To set the flow of molten wax, a user turns a 6 mm steel stem with thumb and finger; this part is the grip on it. The stem is at about 75 °C and points down from a housing; its end moves between 7.75 and 11.5 mm below the housing's floor over five turns. A plate 1.2 mm thick covers that floor round the stem, and two screw heads of 7.6 mm diameter stand 15 mm to either side of the axis, reaching 3.4 mm below the floor. Turning takes 45 N mm to start and 30 after that. The grip must stay comfortable to touch and come off for service. 300 a year.

Metal would bring the stem's 75 °C to the fingers. Phenolic laminate conducts poorly, stands the heat and is cut flat from 6 mm sheet, with no mould.

The diameter is 20 mm. That keeps 1.2 mm from the screw heads, which the wheel passes as it rises. At the rim, 45 N mm needs 4.5 N, easy for two fingers. Eight shallow notches, 1 mm deep, give hold when the fingers are waxy.

With its lower face level with the stem's end, the 6 mm wheel still clears the cover plate by 0.55 mm at the top of its travel.

The bore is 6.2 mm, a slip fit. An M3 set screw clamps it to the stem, so it comes off with one key. The screw's hole runs out to the rim between two notches, where the laminate gives almost 7 mm of length for thread.

The part in OpenSCAD (millimetres):

```openscad
// Thumbwheel.

$fn = 96;

STEM_D = 6;
WHEEL_D = 20;
WHEEL_T = 6;

module wheel_profile() {
    difference() {
        circle(d = WHEEL_D);
        circle(r = STEM_D / 2 + 0.1);
        for (i = [0 : 7])
            rotate(22.5 + i * 45)
                translate([WHEEL_D / 2 + 1, 0])
                    circle(r = 2);
    }
}

module wheel() {
    difference() {
        linear_extrude(height = WHEEL_T, center = true)
            wheel_profile();
        rotate([0, 90, 0])
            cylinder(r = 1.5, h = WHEEL_D);  // M3
    }
}

wheel();
```
